Needed: a mount for the satellite antenna on top of a survey quadcopter, 20 a year.

The antenna is a disc 60 mm across, 11 high, 35 g. Underneath it has a central ferrule 5.8 mm thick and 3 long, from which four 2 mm leads go down into the body, and a 3.2 mm hole 3 mm deep, 9.5 mm forward of centre. It is glued to the mount's top. The leads are threaded first and get their plug housings afterwards. It holds two compasses, so it must always point the same way, also after service, and the mount itself must not be magnetic.

The body's roof is a level 1.5 mm plastic sheet with a 12.2 mm hole, and a 3.2 mm hole 9.5 mm forward of it. Inside there is room for a thin M12 x 1 nut, 6 mm high. Rain runs over the roof. The load is the disc at twice its weight, under 1 N, plus the odd knock by hand.

Compasses rule out magnetic steel, and the shape is round, so I turn the stalk from aluminium bar and anodise it against rain. Its nut and dowel must be ordered in non-magnetic stainless steel.

A flange 26 mm across and 8 mm high stands on the roof. Below it an M12 x 1 stud reaches 10 mm down: 1.5 mm for the sheet, 6 for the nut and 2.5 to spare. Right under the flange the stud is a plain land 12 mm across and 1 mm long, and below that comes a relief 10.5 mm across and 2 mm long. The land ends 0.5 mm above the sheet's underside and the relief runs on 1.5 mm into the nut, so the nut pulls up fully on clean thread, and has 4.5 mm of it. Flange and roof alone don't keep rain out of the two holes, so a thin bead of neutral-cure silicone goes under the flange before the nut is tightened.

The 6 mm bore takes the ferrule, which centres the disc, and passes the four leads, which need 4.8 mm. At the relief 2.25 mm of wall remains.

One nut can't set a direction. A 3 mm hole through the flange, 9.5 mm forward, holds a 12 mm dowel that sticks out at both ends, 1.4 mm into the roof and 2.6 mm into the disc, so neither can go on back to front. It must not come through the roof, because the nut sits right under it.

The dowel alone doesn't hold the heading closely; it needs the land. With the relief right under the flange, the stalk would have 0.85 mm of play all round in the roof's 12.2 mm hole, and the dowel has 0.1 mm, so until the nut is tight the stalk could swing 0.95 mm in 9.5, or 5.7° either way. The land has only 0.1 mm of play. With the dowel's this leaves 0.2 mm in 9.5, or 1.2°.

CAD program (CadQuery, mm):

```python
"""Antenna stalk; z = 0 on the roof's top, -y is forward."""

import cadquery as cq

DOWEL_D = 3
MAST_D = 26
MAST_H = 8
MAST_THREAD = 12
MAST_STUD = 10
MAST_BORE = 6
MAST_LAND = 1  # shorter than the roof is thick, so the nut clears it
MAST_RELIEF = (10.5, 2)
MAST_CHAMFER = 0.8
MAST_DOWEL_AT = (0, -9.5)

stalk = (
    cq.Workplane("XY")
    .circle(MAST_D / 2)
    .extrude(MAST_H)
    .faces("<Z")
    .workplane()
    .circle(MAST_THREAD / 2)
    .extrude(MAST_LAND)  # plain, centres the stalk in the roof's hole
    .faces("<Z")
    .workplane()
    .circle(MAST_RELIEF[0] / 2)
    .extrude(MAST_RELIEF[1])
    .faces("<Z")
    .workplane()
    .circle(MAST_THREAD / 2)
    .extrude(MAST_STUD - MAST_LAND - MAST_RELIEF[1])  # M12 x 1
    .faces("<Z")
    .edges()
    .chamfer(MAST_CHAMFER)
    .faces(">Z")
    .workplane()
    .hole(MAST_BORE)
    .pushPoints([MAST_DOWEL_AT])
    .hole(DOWEL_D)
)

result = stalk
```
